- Holds the battery plug and the video antenna at the tail of a small drone.
- Datum: craft centre at the underside of its top plate, y to the tail, z up. The plate ends at y = 62.2.
- Two round posts, 4 mm across, run down from the plate at (±9.3, 59). The guard's eyes close them off at z = -11.4.
- XT30 plug, 10.2 wide, 10 long and 5.2 high, lies against the plate from y = 52 and opens to the rear. Both broad faces have a cross recess, 2.2 wide and 0.6 deep, at y = 54.4; a rib on the plate fills the upper one. Two leads, 5 mm apart, enter in front.
- Antenna: soft stem 3.3 mm across, to stand about upright behind the plate. Its lead's end plug passes a 2.8 mm hole.
- Loads: 30 N on the plug, in and out; 10 N forwards near the top of the antenna's mount.
- 100 a year.

Plate and guard already close off the posts, so two sleeves 11.4 mm long hold the bracket without a screw. Between them a cradle holds the plug against the plate. A rib 1.8 mm wide and 0.6 mm high enters the lower recess opposite the plate's own. If one rib took all 30 N on about 5.5 mm², it would see 5.4 MPa.

The antenna's socket is 25 mm long and 5 mm across, with a 7.4 mm collar. Its 2.8 mm bore passes the lead's plug and squeezes the soft stem. It leans 3 degrees back and 3 degrees sideways.

A 10 N knock acts 18 mm above the root: 180 N mm on 11.1 mm³ is 16 MPa. ASA carries that along its layers but less well across them. So I print the bracket lying on the cradle's front face, with supports under the sleeves and socket.

The part in OpenSCAD (millimetres):

```openscad
// Tail bracket. Slides on the tail posts and carries the antenna. It locks the battery plug against the plate, between a rib of each.
// The plate's underside, the brief's z = 0, lies at z = 24 here.

$fn = 96;
eps = 0.01;

TOP = 28;  // top of the plate
PLATE_T = 4;
UNDER = TOP - PLATE_T;
END_POST = [9.3, 59];
GUARD_TOP = 12.6;
EYE_D = 7;
POST_D = 4;
POST_BORE = POST_D + 0.25;
SOCKET_FOOT = [9, 65, 19];
SOCKET_LEAN = [-3, -3, 0];
SOCKET_L = 25;
SOCKET_D = 5;
COLLAR_D = 7.4;
COLLAR_L = 5;
ANTENNA_D = 3.3;
ANTENNA_BORE = 2.8;  // passes the U.FL plug and squeezes the soft sleeve
XT30 = [10.2, 10, 5.2];
XT30_Y = 52;
GRIP_Y = 2.4;
GRIP_DEPTH = 0.6;
KEY_W = 1.8;
CRADLE_WALL = 1.4;

post_x = END_POST[0];
post_y = END_POST[1];
cradle_h = XT30[2] + CRADLE_WALL;

module at_posts() {
    for (x = [-post_x, post_x])
        translate([x, post_y, GUARD_TOP]) children();
}

module at_socket() {
    translate(SOCKET_FOOT)
        rotate([SOCKET_LEAN[0], 0, 0])
            rotate([0, SOCKET_LEAN[1], 0])
                children();
}

module cradle_profile() {
    w = 2 * (post_x - 2.4);
    h = XT30[1] + CRADLE_WALL;
    translate([-w / 2, XT30_Y - CRADLE_WALL])
        offset(r = 1) translate([1, 1]) square([w - 2, h - 2]);
}

// joins the socket to its post eye
module web_profile() {
    hull() {
        translate(END_POST) circle(d = SOCKET_D + 0.4);
        translate([SOCKET_FOOT[0], SOCKET_FOOT[1]]) circle(d = SOCKET_D + 0.4);
    }
}

module socket() {
    rotate_extrude()
        polygon([
            [0, 0],
            [SOCKET_D / 2, 0],
            [SOCKET_D / 2, SOCKET_L - COLLAR_L - 3],
            [COLLAR_D / 2, SOCKET_L - COLLAR_L],
            [COLLAR_D / 2, SOCKET_L - 0.6],
            [COLLAR_D / 2 - 0.6, SOCKET_L],
            [0, SOCKET_L]
        ]);
}

// bore from z = bottom to z = top, flared at its upper mouth
module flared_bore(r, mouth_r, flare_h, bottom, top) {
    rotate_extrude()
        polygon([
            [0, bottom],
            [r, bottom],
            [r, top - flare_h],
            [mouth_r, top],
            [mouth_r, top + eps],
            [0, top + eps]
        ]);
}

module plug_space() {
    translate([-(XT30[0] + 0.3) / 2, XT30_Y, UNDER - XT30[2]])
        cube([XT30[0] + 0.3, XT30[1] + 2, XT30[2] + eps]);
    translate([-(XT30[0] - 2) / 2, XT30_Y - CRADLE_WALL - 0.5, UNDER - XT30[2] + 1])
        cube([XT30[0] - 2, 2 * CRADLE_WALL + 1, XT30[2] - 1 + eps]);
}

module key() {
    translate([-(XT30[0] + 1) / 2, XT30_Y + GRIP_Y - KEY_W / 2, UNDER - XT30[2] - eps])
        cube([XT30[0] + 1, KEY_W, GRIP_DEPTH + eps]);
}

union() {
    difference() {
        union() {
            at_posts() cylinder(d = EYE_D, h = UNDER - GUARD_TOP);
            translate([0, 0, UNDER - cradle_h])
                linear_extrude(cradle_h) {
                    cradle_profile();  // cradle
                    web_profile();
                }
            at_socket() socket();
        }
        at_socket()
            flared_bore(ANTENNA_BORE / 2, ANTENNA_D / 2 + 0.4, 0.6, -4, SOCKET_L);
        plug_space();
        at_posts()
            flared_bore(POST_BORE / 2, POST_BORE / 2 + 0.3, 0.3, -eps, UNDER - GUARD_TOP);
    }
    key();
}
```
